Half of a network stacking lead's plug, which it shields and keys. Datum: shoulder centre; y toward the cables, z outward from mid-height.

- **Port:** floor at y -0.9, ledge at 6.4, mouth at 33. The sizes here are the room that the plug may fill; the port's own play lies outside them. Widths 32.6 to y 6.4, 41 to 20.5, then 44; height 9.6, rising from y 16 to 10.6 at 19.5. Side relief at -x, z 7 to 10.6: 0.5 from y 21.5, 1.6 from y 27.5 to the mouth. Recesses at x 0, ±11.4: 7.8 wide, 8.5 high (middle one 9 to y -4.4), to y -32.4.
- **Gasket:** 1.2 mm conductive cord round the three noses that enter the recesses, squeezed to 0.9 between the shoulder and the port's floor.
- **Cards:** upright in the recesses, 1.0 thick, edge at z 7.3; tabs 4.3 long at y -6.25 and -19; 40 N each.
- **Cables:** x 0, ±10.5; 9 mm boots with flanges 2.6 thick at y 50.6; braid 8.9 across ahead of them; 90 N pull.
- **Thumbscrew:** x -18, z 6.4; 2.5 shank, 3.2 collar with its rear edge at y 3.55 when tight, 8.5 travel; its 5.5 grip presses the rear with 1,000 N.
- **Other half:** 2.4 pegs at x -5.7, y 6 and 39; M2 screws at x ±17.8, y 10 and x ±19, y 47.
- 400,000 a year.

The shell must shield, bear 1,000 N on a small seat and hold many fine features, at a volume that pays for dies. I choose zinc die casting, nickel plated, with 1.5 mm walls (1.0 in the noses' cheeks, 0.7 beside the thumbscrew's slot and 0.6 beside its front bore), 1 degree of draft outside and 1.8 inside.

The ramp and the stepped lug fill the port's reliefs, so the plug fits one way up. A land 0.1 mm proud round the thumbscrew meets the ledge and takes its pull directly.

A 47 mm bore would need a slender core. A slot from y 15.5 to 40.5 opens its middle, and two short slides core the ends. The die needs a third slide, from -x, for the lug's underside and the notch below it. The front bore steps from 3.35 to about 2.8 mm and stops the collar.

Windows of 4.5 mm take the card tabs with 0.2 play. Behind, a rib with 8.54 mm saddles pinches the braid, and a 2 mm rear wall holds the boot flanges. One peg gets a round socket, the other a slot with 0.25 mm each way along y. The seam steps by 2.2 mm, which deepens the screws' pilot holes to 5.6 mm.

CAD program (CadQuery, mm):

```python
"""Lower shell."""

import math
import cadquery as cq

BODY_W, WING_W, SHOULDER_W, FACE_W = 44, 41, 32.6, 32.4
WING_Y, STEP_Y, REAR_Y = 6.5, 20.5, 54
TOP = 9.6
RAMP, RAMP_Y = 1, 16
CORNER_R, EDGE_R = 0.4, 0.3
DRAFT, CORE_DRAFT = 1, 1.8
SLOPE, CORE_SLOPE = math.tan(math.radians(DRAFT)), math.tan(math.radians(CORE_DRAFT))
SEAM, SEAM_RUN = 2.2, 0.4
LUG_H, LUG_END_Y = 3.6, 33
LUG_STEPS = ((0.5, 21.5), (1.6, 27.5))  # how far each stands out, and where it begins
NOTCH_Z, NOTCH_Y = 4, 40.5
SLOT_W, SLOT_Y, SLOT_Z = 3.3, (15.5, 40.5), 4.5
SLOT_R = 0.5
STOP_Y = WING_Y - 0.1
NOSE_PITCH, NOSE_W, NOSE_TOP = 11.4, 7.8, 8.5
ROOF_Y, TIP_Y, COLLAR_Y = -22.5, -32, -0.8
CHEEK, ROOF = 1, 1.8
CHEEK_LEAD = (3.5, 1.8)
STRIP_W, STRIP_DEEP = 2.4, 0.15
PAD_W, PAD_Y, PAD_H = 5, (-4, -0.9), 0.45
WINDOW_W, WINDOW_L, WINDOW_YS = 1.4, 4.5, (-6.25, -19)
GASKET_D = 1.2
NECK = 0.2
NECK_R = 0.5
FUNNEL_Y, FUNNEL_Z = ROOF_Y + 1, (5, 7)  # the gable under a nose's roof that leads the card into its groove
NOSE_XS = (-NOSE_PITCH, 0, NOSE_PITCH)
WALL, ROOM_R, ROOT_R = 1.5, 1, 0.5
ROOM_W, BAY_Y = 31.6, (13, 44.5)
RIB_Y, RIB_LEAD, BACK_Y = (46.5, 49.2), 0.4, 52
SEAM_X, SEAM_JOG_Y = (NOSE_PITCH, 16.3), 30  # where the seam steps, in front and behind
POST_X, POST_YS, POST_D = NOSE_PITCH / 2, (6, 39), 4.2  # two of them locate the halves, with pegs in a socket and a slot
PEG_D, SOCKET_H, SHELL_PLAY = 2.4, 2.5, 0.1
PEG_FLOAT = 0.25  # each way along the rear peg's slot
TONGUE_X, TONGUE_H = 19.6, 1  # the side walls lap between the screws
SCREW_HEAD = 3.8
SCREW_RIM = 0.3
SCREW_SINK = 0.3
SCREWS = ((17.8, 10), (19, 47))
SCREW_HOLE = (2.3, 2.7, 4)  # at the seam, under the head and round it
PILOT_D, PILOT_Z = 1.8, 3.4
THUMB_X, THUMB_Z = 18, 6.4
CATCH_D, CATCH_SPAN = 3.2, (7.8, 8.8)  # the plain collar that keeps the screw captive
SHAFT_L = 71
GRIP_SEAT = 12
BORE_D, MOUTH_D, STROKE = 2.7, 3.35, 8.5
SEAT_D, SEAT_Y = 5.6, REAR_Y - 0.25  # the square spot that the grip bears on
DRILL_SLOPE = math.tan(math.radians(31))
HOME_Y = SEAT_Y + GRIP_SEAT - SHAFT_L
MOUTH_Y = HOME_Y + STROKE + CATCH_SPAN[1] - (MOUTH_D - CATCH_D) / 2 * DRILL_SLOPE
CARD_T = 1
CARD_H = 14.6
CARD_PLAY = 0.25
GROOVE_Z = (CARD_H + CARD_PLAY) / 2
CABLE_PITCH = 10.5
BOOT_D = 9
BOOT_BITE = 0.1
WRAP_D = 8.6
WRAP_BITE = 0.03
CABLE_XS = (-CABLE_PITCH, 0, CABLE_PITCH)


def span(x0, x1, y0, y1):
    return [(x0, y0), (x1, y0), (x1, y1), (x0, y1)]


def both_sides(points):
    return [*points, *[(-x, y) for x, y in reversed(points)]]


def inset(points, depth):
    """A counterclockwise outline with every side moved inward."""
    moved = []
    for (x0, y0), (x1, y1), (x2, y2) in zip(points[-1:] + points[:-1], points, points[1:] + points[:1]):
        a, b = math.hypot(x1 - x0, y1 - y0), math.hypot(x2 - x1, y2 - y1)
        ax, ay = (y0 - y1) / a, (x1 - x0) / a
        bx, by = (y1 - y2) / b, (x2 - x1) / b
        reach = depth / (1 + ax * bx + ay * by)
        moved.append((x1 + (ax + bx) * reach, y1 + (ay + by) * reach))
    return moved


def drafted(points, top, angle, corner=0, edge=0):
    """An outline drawn up from the foot of the seam, with draft."""
    lean = (top + SEAM) * math.tan(math.radians(angle))
    low = [cq.Vector(x, y, -SEAM) for x, y in points]
    high = [cq.Vector(x, y, top) for x, y in inset(points, lean)]
    sides = [[low[i - 1], low[i], high[i], high[i - 1]] for i in range(len(points))]
    faces = [cq.Face.makeFromWires(cq.Wire.makePolygon(ring, close=True)) for ring in (low, high, *sides)]
    block = cq.Workplane(obj=cq.Solid.makeSolid(cq.Shell.makeShell(faces)))
    if corner:
        block = block.edges("not #Z").fillet(corner)
    if edge:
        block = block.faces(">Z").edges().fillet(edge)
    return block


def under_seam(reach=60):
    """All that lies under the seam, which steps down on the thumbscrew's side and up on the other."""
    under = cq.Workplane()
    for x, way in zip(SEAM_X, (1, -1)):
        near, far = x - SEAM_RUN / 2, x + SEAM_RUN / 2
        under = under.union(
            cq.Workplane("XZ", origin=(-SHELL_PLAY / 2, SEAM_JOG_Y, 0))
            .polyline([(-reach, -reach), (reach, -reach), (reach, SEAM), (far, SEAM), (near, 0), (-near, 0), (-far, -SEAM), (-reach, -SEAM)])
            .close()
            .extrude(way * 2 * reach)
        )

    # the lower shell's socket sets the pegs' place, and its slot only their direction
    socket = (
        cq.Workplane(origin=(-POST_X, POST_YS[0], 0))
        .circle((PEG_D + SHELL_PLAY) / 2)
        .extrude(SOCKET_H, taper=CORE_DRAFT)
    )
    slot = (
        cq.Workplane(origin=(-POST_X, POST_YS[1], 0))
        .slot2D(PEG_D + 2 * PEG_FLOAT, PEG_D + SHELL_PLAY, 90)
        .extrude(SOCKET_H, taper=CORE_DRAFT)
    )
    under = under.union(socket).union(slot)

    x, y = TONGUE_X - WALL / 2, sum(BAY_Y) / 2
    length = BAY_Y[1] - BAY_Y[0] - 2 * WALL
    tongue = cq.Workplane(origin=(x, y, SEAM)).rect(WALL, length).extrude(-TONGUE_H)
    groove = (
        cq.Workplane(origin=(-x, y, -SEAM))
        .rect(WALL + 2 * SHELL_PLAY, length + 2 * SHELL_PLAY)
        .extrude(TONGUE_H + SHELL_PLAY)
    )
    return under.cut(tongue).union(groove)


def shell_room(rise):
    """What the die's core forms in a shell."""
    front, bay, back = (width / 2 - WALL for width in (SHOULDER_W, WING_W, BODY_W))
    room, ceiling = ROOM_W / 2, TOP - WALL
    inside, ahead = NOSE_W / 2 - CHEEK, TIP_Y - 4
    groove, saddle = (CARD_T + CARD_PLAY) / 2, WRAP_D / 2 + RIB_LEAD
    gable = [(inside, -SEAM), (inside - (SEAM + FUNNEL_Z[0]) * CORE_SLOPE, FUNNEL_Z[0]), (groove, FUNNEL_Z[1]), (groove, GROOVE_Z)]

    plan = [(front, WALL), (front, WING_Y + WALL), (room, WING_Y + 2 * WALL), (room, RIB_Y[0])]
    core = drafted(both_sides(plan), ceiling, CORE_DRAFT, ROOM_R, ROOT_R)
    for x, end in ((bay, BAY_Y[1]), (SEAM_X[1] + ROOM_R, RIB_Y[0])):
        core = core.union(drafted(span(0, x, BAY_Y[0], end), ceiling, CORE_DRAFT, ROOM_R, ROOT_R))
    core = core.union(drafted(span(-room, back, RIB_Y[1], BACK_Y), ceiling + rise, CORE_DRAFT, ROOM_R, ROOT_R))
    for x, ys in ((bay, BAY_Y), (back, (RIB_Y[1], BACK_Y))):
        core = core.union(drafted(span(-x, 0, *ys), SLOT_Z - 1, CORE_DRAFT, ROOM_R, ROOT_R))
    core = core.union(drafted(span(-front, front, STEP_Y + 1, BAY_Y[1]), ceiling + rise, CORE_DRAFT, ROOM_R, ROOT_R))

    for x in (-POST_X, POST_X):
        for y in POST_YS:
            core = core.cut(
                cq.Solid.makeCone(
                    POST_D / 2 - SEAM * CORE_SLOPE,
                    POST_D / 2 + (TOP + rise) * CORE_SLOPE,
                    SEAM + TOP + rise,
                    cq.Vector(x, y, -SEAM),
                )
            )
    core = (
        core.edges("%CIRCLE")
        .filter(lambda e: e.Center().z > ceiling - 0.01 and e.radius() > POST_D / 2)
        .fillet(ROOT_R)
    )

    for x in NOSE_XS:
        core = core.union(drafted(span(x - inside, x + inside, ahead, FUNNEL_Y), NOSE_TOP - ROOF, CORE_DRAFT, edge=ROOT_R))
        core = core.union(drafted(span(x - inside, x + inside, ahead, ROOF_Y + 0.3), NOSE_TOP, CORE_DRAFT))
        core = core.union(
            cq.Workplane("XZ", origin=(x, 2 * WALL, 0))
            .polyline(both_sides(gable))
            .close()
            .extrude(2 * WALL + 1 - ROOF_Y)
        )

    for x in CABLE_XS:
        rib = cq.Workplane("XZ", origin=(x, sum(RIB_Y) / 2 + 2.5, 0))
        wrap = rib.circle(WRAP_D / 2 - WRAP_BITE).extrude(5)
        lead = (
            cq.Workplane("XZ", origin=(x, sum(RIB_Y) / 2 + 2.5, 0))
            .polyline([(-saddle, 0), (0, -WRAP_D / 2 + 1), (saddle, 0), (0, WRAP_D / 2 - 1)])
            .close()
            .extrude(5)
        )
        boot = cq.Workplane("XZ", origin=(x, REAR_Y + 2.5, 0)).circle(BOOT_D / 2 - BOOT_BITE).extrude(5)
        core = core.union(wrap.union(lead)).union(boot)

    for x, y in SCREWS:
        core = core.union(
            cq.Solid.makeCone(PILOT_D / 2 + 0.05, PILOT_D / 2 - 0.05, SEAM + PILOT_Z, cq.Vector(-x, y, -SEAM))
        )
    return core


def lug(side):
    (low, low_y), (high, high_y) = LUG_STEPS
    outline = [
        (-WALL, 0),
        (high, 0),
        (high, high_y - LUG_END_Y),
        (low, high_y - LUG_END_Y),
        (low, low_y - LUG_END_Y),
        (-WALL, low_y - LUG_END_Y),
    ]
    return (
        cq.Workplane()
        .polyline([(side * x, y) for x, y in outline])
        .close()
        .extrude(-LUG_H)
        .edges("|Z")
        .fillet(EDGE_R + 0.1)
        .faces("|Z")
        .edges()
        .fillet(EDGE_R)
    )


def pin(section):
    """A slide's pin on the thumbscrew's axis, from its radii along y."""
    return (
        cq.Workplane(origin=(-THUMB_X, 0, THUMB_Z))
        .polyline([(0, section[0][1]), *section, (0, section[-1][1])])
        .close()
        .revolve(360, (0, 0), (0, 1))
    )


def front_pin():
    """It cores the front bore, whose step keeps the screw captive."""
    mouth, start, end = MOUTH_D / 2, STOP_Y - 1, SLOT_Y[0] + 0.3
    bore = BORE_D / 2 + (end - MOUTH_Y) * SLOPE
    return pin([(mouth + (MOUTH_Y - start) * SLOPE, start), (mouth, MOUTH_Y), (bore, MOUTH_Y + (mouth - bore) * DRILL_SLOPE), (BORE_D / 2, end)])


def rear_pin():
    """It cores the rear bore and the grip's seat."""
    start = SLOT_Y[1] - 0.3
    return pin([(BORE_D / 2, start), (BORE_D / 2 + (SEAT_Y - start) * SLOPE, SEAT_Y), (SEAT_D / 2, SEAT_Y), (SEAT_D / 2, REAR_Y + 1)])


def land(inner):
    """The outline of the land round the thumbscrew, from x = -inner outward, in x and z."""
    outer, top = WING_W / 2 - 0.1, TOP - EDGE_R - 0.1
    lean = (top + SEAM) * SLOPE
    return [(-outer, -SEAM), (-inner, -SEAM), (lean - inner, top), (lean - outer, top)]


def screw_top(y, rise):
    return TOP + (rise if y > STEP_Y else 0) - SCREW_SINK


side = -1
rise = RAMP

top, nose = TOP + rise, NOSE_W / 2

# Body, wings and shoulder
plan = [(FACE_W / 2, -CORNER_R), (SHOULDER_W / 2, WING_Y), (WING_W / 2, WING_Y), (WING_W / 2, STEP_Y), (BODY_W / 2, STEP_Y), (BODY_W / 2, REAR_Y)]
shell = drafted(both_sides(plan), top, DRAFT, CORNER_R)
shell = shell.cut(
    cq.Workplane("YZ", origin=(-BODY_W, 0, 0))
    .polyline([(-1, TOP), (RAMP_Y, TOP), (STEP_Y - 1, top), (-1, top)])
    .close()
    .extrude(2 * BODY_W)
)


def is_crease(edge):
    return edge.Length() > WING_W / 2 and WING_Y < edge.Center().y < STEP_Y


shell = (
    shell.edges()
    .filter(lambda e: TOP - 0.01 < e.Center().z < top + 0.01 and not is_crease(e))
    .fillet(EDGE_R)
)
shell = shell.union(
    cq.Workplane("XZ", origin=(0, STOP_Y, 0)).polyline(land(SHOULDER_W / 2 - WALL)).close().extrude(-1)
)

# Lug and notch; both halves have them on the same side of the head, which tells its way up
shell = shell.union(lug(side).translate((side * BODY_W / 2, LUG_END_Y, top)))
floor = WING_W / 2 - (NOTCH_Z + SEAM) * SLOPE
shell = shell.cut(
    cq.Workplane("XZ", origin=(0, NOTCH_Y, 0))
    .polyline([(side * WING_W / 2, -SEAM), (side * BODY_W, -SEAM), (side * BODY_W, NOTCH_Z), (side * floor, NOTCH_Z)])
    .close()
    .extrude(NOTCH_Y - RAMP_Y)
)

# Noses on their collar
comb = [(nose, TIP_Y), (nose, COLLAR_Y), (NOSE_PITCH - nose, COLLAR_Y), (NOSE_PITCH - nose, TIP_Y), (NOSE_PITCH + nose, TIP_Y), (NOSE_PITCH + nose, 1)]
shell = shell.union(drafted(both_sides(comb), NOSE_TOP, DRAFT, EDGE_R))
# The cheeks' chamfers; the inner cheeks of the outer noses stay square
for x in (-NOSE_PITCH - nose, 0, NOSE_PITCH + nose):
    shell = shell.cut(
        cq.Workplane("YZ", origin=(x - nose, 0, 0))
        .polyline([(TIP_Y, NOSE_TOP - CHEEK_LEAD[1]), (TIP_Y + CHEEK_LEAD[0], NOSE_TOP), (TIP_Y, NOSE_TOP)])
        .close()
        .extrude(2 * nose)
    )
shell = shell.cut(
    cq.Workplane(origin=(0, 0, NOSE_TOP))
    .pushPoints([(x, (TIP_Y - 1) / 2) for x in NOSE_XS])
    .box(STRIP_W, -TIP_Y - 1, 2 * STRIP_DEEP)
)
shell = shell.union(
    cq.Workplane(origin=(0, sum(PAD_Y) / 2, NOSE_TOP)).box(PAD_W, PAD_Y[1] - PAD_Y[0], 2 * PAD_H)
)

# The gasket's groove, whose rear wall is the shoulder's face, square and flat to its edge
foot, high = NOSE_PITCH + nose - NECK, NOSE_TOP - NECK
neck = (
    cq.Workplane("XZ")
    .polyline(both_sides([(foot, -SEAM), (foot - (high + SEAM) * SLOPE, high)]))
    .close()
    .extrude(GASKET_D)
    .edges("|Y and >Z")
    .fillet(NECK_R)
)
shell = shell.cut(cq.Workplane("XZ").rect(BODY_W, BODY_W).extrude(GASKET_D).cut(neck))

shell = shell.cut(shell_room(rise))
shell = shell.cut(under_seam())

# Windows for the cards' tabs, the slot over the thumbscrew, seats of the shell screws
shell = shell.cut(
    cq.Workplane(origin=(0, 0, GROOVE_Z))
    .pushPoints([(x, y) for x in NOSE_XS for y in WINDOW_YS])
    .rect(WINDOW_W, WINDOW_L)
    .extrude(ROOF)
)
slot_l, lean = SLOT_Y[1] - SLOT_Y[0], (top - SLOT_Z) * CORE_SLOPE
slot_top = cq.Sketch().rect(SLOT_W, slot_l).vertices().fillet(SLOT_R)
slot_floor = cq.Sketch().rect(SLOT_W - 2 * lean, slot_l - 2 * lean).vertices().fillet(SLOT_R - lean)
shell = shell.cut(
    cq.Workplane(origin=(-THUMB_X, sum(SLOT_Y) / 2, top))
    .placeSketch(slot_top, slot_floor.moved(cq.Location(cq.Vector(0, 0, SLOT_Z - top))))
    .loft()
)
shell = shell.edges(
    cq.selectors.BoxSelector(
        (-THUMB_X - SLOT_W / 2, SLOT_Y[0], SLOT_Z - 0.01),
        (-THUMB_X + SLOT_W / 2, SLOT_Y[1], SLOT_Z + 0.01),
    )
).fillet(EDGE_R)
shell = shell.cut(front_pin()).cut(rear_pin())
for x, y in SCREWS:
    foot, neck, head = (size / 2 for size in SCREW_HOLE)
    apex = screw_top(y, rise) - SCREW_RIM - SCREW_HEAD / 2
    seat = [(0, SEAM), (foot, SEAM), (neck, apex + neck), (head, apex + head), (head, top), (0, top)]
    shell = shell.cut(
        cq.Workplane("XZ", origin=(x, y, 0)).polyline(seat).close().revolve(360, (0, 0), (0, 1))
    )

result = shell
```
